This piece closes the back of the camera's recess in a drone's nose and leads cooling air to a heat sink. It holds a 25 x 25 x 6 mm fan, a 40 x 17 mm circuit board and, on a 16 x 8 mm pad, an inertial sensor 7 mm high.

Datum: centre line, y aft, z up from the ground. The recess is 43.2 mm wide at z = 17.4 and 41.6 mm at its roof, z = 63; its edge leans from y = -67.9 at z = 17.4 to -70.3 at the roof. Stay behind it. Below, the inside of the hull's belly cover rises from z = 14.5 at y = -65.5 to z = 15.6 at y = -67.7. The camera's yoke swings back to y = -66.0, 14 mm either side of centre, and with some roll to y = -65.7, 9.5 mm either side. The sink starts at y = -42, its plate at z = 18 and fins up to 23.1. A battery tray stands behind y = -43.9 from z = 29 up. Two bosses with 1.35 mm pilot holes end at x = ±20, y = -56, z = 26. Flat cables need to pass down at x = ±20, y = -46, and under z = 17. Motor and lamp leads come down beside the tunnel too, at y = -50 to -51, and bend in to x = ±14.3 at z = 27. We build 50,000 a year, for 40 °C air.

A closed tunnel makes the fan push its air through the fins instead of round them, so grille, fan seat and tunnel are one PC-ABS moulding. One slide of the mould, from the rear, forms the tunnel, and a second, from the front, the slots and the inside of the wall's rim.

The fan goes in from the rear, into a seat 25.4 mm wide, against a 0.5 mm shoulder. The mouth ends at y = -42.6, 0.6 mm ahead of the sink, and steps forward above z = 28.5 to clear the battery tray.

Four slots 4 mm wide open about 350 mm² into the tunnel, as much as the fan's own ring of about 335 mm². The middle of the grille wall lies at y = -65.5, 2.2 mm behind its sides, so the panned yoke passes.

The wall runs up to z = 63 and carries the board on its back. The tunnel's flat roof at z = 45 takes the sensor. The box is 28.5 mm wide, which leaves the cables their way at each side, and a 1.2 mm bar forms the two screw ears.

An upright wall alone doesn't close the recess, whose edge leans forward: at the roof it leaves a slot 5.2 mm wide in the middle and 3.0 mm at the sides, about 200 mm², and down each end one that narrows from 3.0 mm to 0.2 mm, about 70 mm² each. If it ends level with the tunnel's floor, about 100 mm² more lie open above the belly cover. That makes about 440 mm² in all, more than the grille has, and the hull's warm air can return through it to the grille. So the wall has a rim 1.2 mm thick along its top and both ends, which reaches forward to 0.3 mm behind that edge, and its foot runs down to 0.3 to 0.4 mm above the belly cover, ahead of the cables. The gaps that remain come to about 55 mm²: 12 at the roof, 27 at the ends and 15 under the foot. That is a sixth of the grille, so a little warm air still returns. The slots come from the front because the mould's lower half would cut them through the foot.

The model, in CadQuery:

```python
"""Air duct. Closes the gimbal's recess with the intake grille, leads the fan's air to the sink, and carries the gimbal board and the inertial module."""

import math
import cadquery as cq

WALL = 1.2
DRAFT = 1.0
CORNER = WALL / 2  # radius where a shell's walls meet inside
CLEAR_D = 2.0
RECESS_REAR_Y = -68
RECESS_Z = 63
RECESS_EDGE_Y = -70.25  # at the roof
SHUT_LEAN = 3
BELLY_SCREWS = [(20, -56), (23, 16.5), (13.5, 68.3)]
SINK_Y = (-42, 50.5)
DUCT_Y, DUCT_Z, DUCT_EAR_Z, DUCT_STEP = (-65.3, SINK_Y[0] - 0.6), (17.4, 45), 26, 1.6
FAN_SIZE = 25
FAN_T = 6
FAN_Y = -52.4
FAN_SHOULDER = 0.5
TRAY_Z = 29
ACROSS_Y = "XZ"  # sketch (x, z), built toward the nose
ACROSS_X = "YZ"  # sketch (y, z), built toward +x


def tan(degrees):
    return math.tan(math.radians(degrees))


def outline(corners, radius, plane):
    """A closed flat wire through the corners, each rounded by the radius."""
    points = [cq.Vector(*c) for c in corners]
    arcs = []
    for a, p, b in zip(points[-1:] + points, points, points[1:] + points[:1]):
        u, v = (a - p).normalized(), (b - p).normalized()
        h = u.getAngle(v) / 2
        t = radius / math.tan(h)
        middle = p + (u + v).normalized() * (t * (1 - math.sin(h)) / math.cos(h))
        arcs.append([plane.toWorldCoords(q) for q in (p + u * t, middle, p + v * t)])
    edges = []
    for (start, middle, end), following in zip(arcs, arcs[1:] + arcs[:1]):
        if radius:
            edges.append(cq.Edge.makeThreePointArc(start, middle, end))
        edges.append(cq.Edge.makeLine(end, following[0]))
    return cq.Wire.assembleEdges(edges)


def whole(half):
    """A half outline and its mirror image."""
    return list(half) + [(-x, y) for x, y in half[::-1] if x]


def oblong(width, length, x=0, y=0):
    return [(x + width / 2, y - length / 2), (x + width / 2, y + length / 2), (x - width / 2, y + length / 2), (x - width / 2, y - length / 2)]


def inset(corners, by):
    """The outline with each side moved inward."""
    points = [cq.Vector(*c) for c in corners]
    sides = [(b - a).normalized() for a, b in zip(points, points[1:] + points[:1])]
    turn = math.copysign(1, sum(a.cross(b).z for a, b in zip(points, points[1:] + points[:1])))
    moved = []
    for k, p in enumerate(points):
        a, b = sides[k - 1], sides[k]
        q = p + (b - a) * (by * turn / a.cross(b).z)
        moved.append((q.x, q.y))
    return moved


def prism(corners, radius, start, end, draft=DRAFT, at="XY"):
    """An outline as drawn at start, run to end; a positive draft narrows it on the way."""
    step = abs(end - start) * tan(draft)
    first = outline(corners, radius, cq.Workplane(at).workplane(offset=start).plane)
    last = outline(inset(corners, step), radius and max(radius - step, 0.15), cq.Workplane(at).workplane(offset=end).plane)
    return cq.Workplane(obj=cq.Solid.makeLoft([first, last], True))


def side_view(corners, half=300):
    """A profile (y, z) run right across."""
    return cq.Workplane(ACROSS_X).polyline(corners).close().extrude(half, both=True)


def duct_room():
    """A tunnel from the grille to the sink; the fan goes in from the rear, up to a shoulder"""
    low, top = DUCT_Z
    seat, shoulder = oblong(FAN_SIZE + 0.4, top - low - 2 * WALL, 0, (low + top) / 2), FAN_Y - FAN_T
    intake = prism(inset(seat, FAN_SHOULDER), CORNER + 0.2, -shoulder, -DUCT_Y[0] - WALL - 0.5, 0.55, ACROSS_Y)
    return intake.faces("<Y").edges().fillet(CORNER).union(prism(seat, CORNER, -shoulder, -SINK_Y[0], -0.55, ACROSS_Y))


def behind_duct():
    """The tunnel's mouth follows the battery tray's front wall, and reaches under it to the sink"""
    rear, step = DUCT_Y[1], TRAY_Z - 0.5
    return side_view([(rear, 0), (rear, step), (rear - DUCT_STEP, step + DUCT_STEP), (rear - DUCT_STEP, 70), (0, 70), (0, 0)])


def recess_edge_y(z):
    """The recess's edge leans forward"""
    return RECESS_EDGE_Y + (RECESS_Z - z) * tan(SHUT_LEAN)


def wall_rim():
    """Reaches forward from the wall's top and ends to 0.3 behind the recess's edge; a slide from the front forms its inside"""
    floor, back = DUCT_Z[0], RECESS_REAR_Y + 1.5
    stock = prism(whole([(21.5, RECESS_EDGE_Y - 1), (21.5, back), (18, back), (15.6, DUCT_Y[0] + 1.2)]), 0, floor, RECESS_Z, 0.55)
    inside = prism(whole([(20.3, floor - 1), (19.9, RECESS_Z - WALL)]), CORNER, 72, 60, at=ACROSS_Y)
    ahead = side_view([(-80, 0), (recess_edge_y(0) + 0.3, 0), (recess_edge_y(70) + 0.3, 70), (-80, 70)])
    return stock.cut(inside).cut(ahead)


(front, rear), (low, top) = DUCT_Y, DUCT_Z
wall = [(15, front - 0.2), (17.6, RECESS_REAR_Y + 0.3), (21.2, RECESS_REAR_Y + 0.3), (21.2, RECESS_REAR_Y + 2.25), (18.3, RECESS_REAR_Y + 2.25), (15.8, front + 1.7)]
duct = prism(whole(wall), 0.5, low, RECESS_Z, 0.55)
duct = duct.union(prism(whole([(FAN_SIZE / 2 + 1.75, front + 0.2), (FAN_SIZE / 2 + 1.75, rear + 2)]), 0.6, low, top, 0.6))
# where the fan's box meets the wall's rear
seam = cq.selectors.BoxSelector((-14.5, front + 1.3, low + 1), (14.5, front + 1.8, top + 1))
duct = duct.edges(seam).fillet(CORNER - 0.1)  # the gimbal board stands 0.5 over the fan's box
duct = duct.union(prism(oblong(2 * BELLY_SCREWS[0][0] + 4.6, 4.4, 0, BELLY_SCREWS[0][1]), 2, DUCT_EAR_Z, DUCT_EAR_Z + WALL))
duct = duct.union(wall_rim())
foot = prism(inset(whole(wall), 0.3), 0.3, low + 1, 14.7)
duct = duct.union(foot.cut(side_view([(-70, 0), (-70, 17.1), (-64, 14), (-64, 0)])))  # the foot follows the belly cover's inside

x, y = BELLY_SCREWS[0]
screws = cq.Workplane("XY", origin=(0, 0, 20)).pushPoints([(x, y), (-x, y)]).circle(CLEAR_D / 2).extrude(10)
duct = duct.cut(duct_room()).cut(behind_duct()).cut(screws)
for x in (-9, -3, 3, 9):  # from the front, so that the foot stays whole
    duct = duct.cut(prism(oblong(4, 22, x, (low + top) / 2), 0.2, -front - 2, -front + 2, -DRAFT, ACROSS_Y))

result = duct
```
